Cold refrigerant vapour, 1.2 l/s of R134a at up to 10 bar, has to get from a tee to a suction accumulator inside a chiller. Take the tee's centre as datum, x to the right and y to the back. The tee's socket opens forward, with its bottom at y = -7. The accumulator's socket opens to the right, with its bottom at x = -139, y = -84, at the same height. Both are copper sockets for 5/8 inch tube, 8 mm deep. The gas should move at 5 to 10 m/s so that it carries the compressor's oil along, and foam sleeve insulation is fitted round the line. The shop makes 300 chillers a year.

Both sockets lie at one height and face at right angles, so a single bend joins them. An elbow fitting would do it too, but it adds two brazed joints that can leak.

The tube is soft copper, 15.88 mm with a 1 mm wall. Its 13.88 mm bore has 151 mm², so 1.2 l/s moves at 7.9 m/s, inside the range for carrying oil. At 10 bar the wall sees about 1.0 × 13.9 / 2 = 7 MPa, which is little even for annealed copper.

The legs are 77 and 139 mm to the corner. A bend radius of 32 mm, twice the diameter, leaves 45 and 107 mm straight. Both ends therefore enter their 8 mm sockets round and straight, and the bender has something to grip. The blank is about 202 mm long.

The part in build123d (millimetres):

```python
"""Accumulator pipe. Its origin is the middle of its end in the tee, 7 mm forward of the tee's centre."""

import math
from collections import namedtuple
from build123d import *

X = Vector(1, 0, 0)
Y = Vector(0, 1, 0)
CUT = Mode.SUBTRACT
SIDES = (-1, 1)
COMPRESSOR_Y = 335
COMPRESSOR_FEET = (122, 203)
RAIL_Y = [COMPRESSOR_Y + side * COMPRESSOR_FEET[1] / 2 for side in SIDES]
Tube = namedtuple("Tube", "d wall radius")
TUBE_58 = Tube(15.88, 1, 32)
TEE_STOP = 7
ACCUMULATOR_IN = 44
PLATE_PORTS = (48, 250)
EVAPORATOR_AT = Vector(6, RAIL_Y[1] + PLATE_PORTS[0] / 2, 367)
PLATE_SHEET = 0.4
CHANNEL = 2
PLATES = 17
COVER_SHEET = 3
PLATE_PITCH = CHANNEL + PLATE_SHEET
PACK = 2 * COVER_SHEET + PLATES * PLATE_PITCH
STUB_STOP = 4


def frame(at, axis, across=None):
    """A place whose z points along axis, and its x along across."""
    return Plane(origin=at, x_dir=across, z_dir=axis).location


EVAPORATOR = frame(EVAPORATOR_AT, X, Y)
GAS_STUBS = [EVAPORATOR * Pos(PLATE_PORTS[0] / 2, side * PLATE_PORTS[1] / 2, PACK) for side in SIDES]
EVAPORATOR_IN, EVAPORATOR_OUT = [stub.position + X * STUB_STOP for stub in GAS_STUBS]


def run(start, *moves):
    """The corners of a pipe: each move names the coordinates that change."""
    points = [Vector(start)]
    for move in moves:
        points.append(Vector(*(move.get(name, value) for name, value in zip("xyz", points[-1]))))
    return points


SUCTION_TEE = Vector(118, 340, EVAPORATOR_OUT.Z)
ACCUMULATOR_AT = Vector(-65, 256, EVAPORATOR_OUT.Z)
ACCUMULATOR_PIPE = run(SUCTION_TEE - Y * TEE_STOP, dict(y=ACCUMULATOR_AT.Y), dict(x=ACCUMULATOR_AT.X + ACCUMULATOR_IN))


def rounded(points, radii):
    """The lines and arcs through points, with a radius for each corner between the ends."""
    points, edges = [Vector(p) for p in points], []
    last = points[0]
    for before, corner, after, radius in zip(points, points[1:], points[2:], radii):
        inward, onward = (corner - before).normalized(), (after - corner).normalized()
        half_turn = math.radians(inward.get_angle(onward)) / 2
        start, end = corner - inward * radius * math.tan(half_turn), corner + onward * radius * math.tan(half_turn)
        if (start - last).length > 1e-6:
            edges.append(Edge.make_line(last, start))
        if radius:
            edges.append(Edge.make_three_point_arc(start, corner + (onward - inward).normalized() * radius * (1 / math.cos(half_turn) - 1), end))
        last = end
    return [*edges, Edge.make_line(last, points[-1])]


def swept(points, d, radii, inside=0, mode=Mode.ADD):
    """A rod or tube round the corners in points."""
    with BuildSketch(Plane(points[0], z_dir=Vector(points[1]) - Vector(points[0]))) as section:
        Circle(d / 2)
        if inside:
            Circle(inside / 2, mode=CUT)
    sweep(section.sketch, Wire(rounded(points, radii)), mode=mode)


def bent_tube(points, tube, radii=None):
    """A tube that starts at the origin."""
    swept([p - points[0] for p in points], tube.d, radii or [tube.radius] * len(points), tube.d - 2 * tube.wall)


points = ACCUMULATOR_PIPE
tube = TUBE_58

with BuildPart() as part:
    bent_tube(points, tube)

result = part.part
```
